Design the panel where six cables of a serving robot are plugged together, so that torso, head and arms can come off. It sits level between two upright 20 mm square steel tubes and joins their rear faces for good. The tubes are centred 45 mm left and right of the middle, and their rear faces lie 18 mm ahead of the line of the sockets.

The sockets enter from below. Each has a 10 mm thread standing 8 mm above the panel's underside, a 13 mm flange below and a nut above, 12 mm across flats and 2.5 mm high. The cable plugs are 10 mm in diameter and are tightened by hand. Allow for a 50 N pull on a cable. Make 300 a year.

Six sockets in one row across the tubes can all be reached from behind. At an 18 mm pitch the nuts, 13.9 mm over their corners, stay 4 mm apart, and fingers get 8 mm between plugs. The row is then 90 mm long, and a plate of 110 mm ends flush with the outer sides of the tubes.

The plate is 32 mm deep. It starts at the tubes' rear faces and leaves about 9 mm of steel behind each 10.2 mm hole. The rear corners are rounded to 3 mm, because hands and cables pass there.

Thickness is limited by the thread: 8 mm less the nut leaves 5.5 mm. I take 3 mm, which is stiff enough for a cable pull and welds well to the tubes. It is cut flat by laser from S355, the same grade as a welded frame of this kind.

The model, in CadQuery:

```python
"""Socket plate. Welded to the back of both mast tubes; y = 0 is the row of sockets."""

import cadquery as cq

STRIP = 3
THICK = 8
TUBE = 20
UPRIGHT_YS = (-TUBE - THICK, 40)
SOCKET_PLATE = (110, 32, 3)
SOCKET_PITCH = 18
MAST_LEADS = ("right box", "stop", "camera", "eyes", "speaker", "left box")
M8_HOLE = 10.2
MAST_SOCKET_XS = {name: (k - (len(MAST_LEADS) - 1) / 2) * SOCKET_PITCH for k, name in enumerate(MAST_LEADS)}

result = (
    cq.Workplane("XY", origin=(0, UPRIGHT_YS[0] + TUBE / 2, 0))
    .box(*SOCKET_PLATE[:2], STRIP, centered=(True, False, False))
    .edges("|Z and >Y")
    .fillet(SOCKET_PLATE[2])
    .faces(">Z")
    .workplane(origin=(0, 0, 0))
    .pushPoints([(x, 0) for x in MAST_SOCKET_XS.values()])
    .hole(M8_HOLE)
)
```
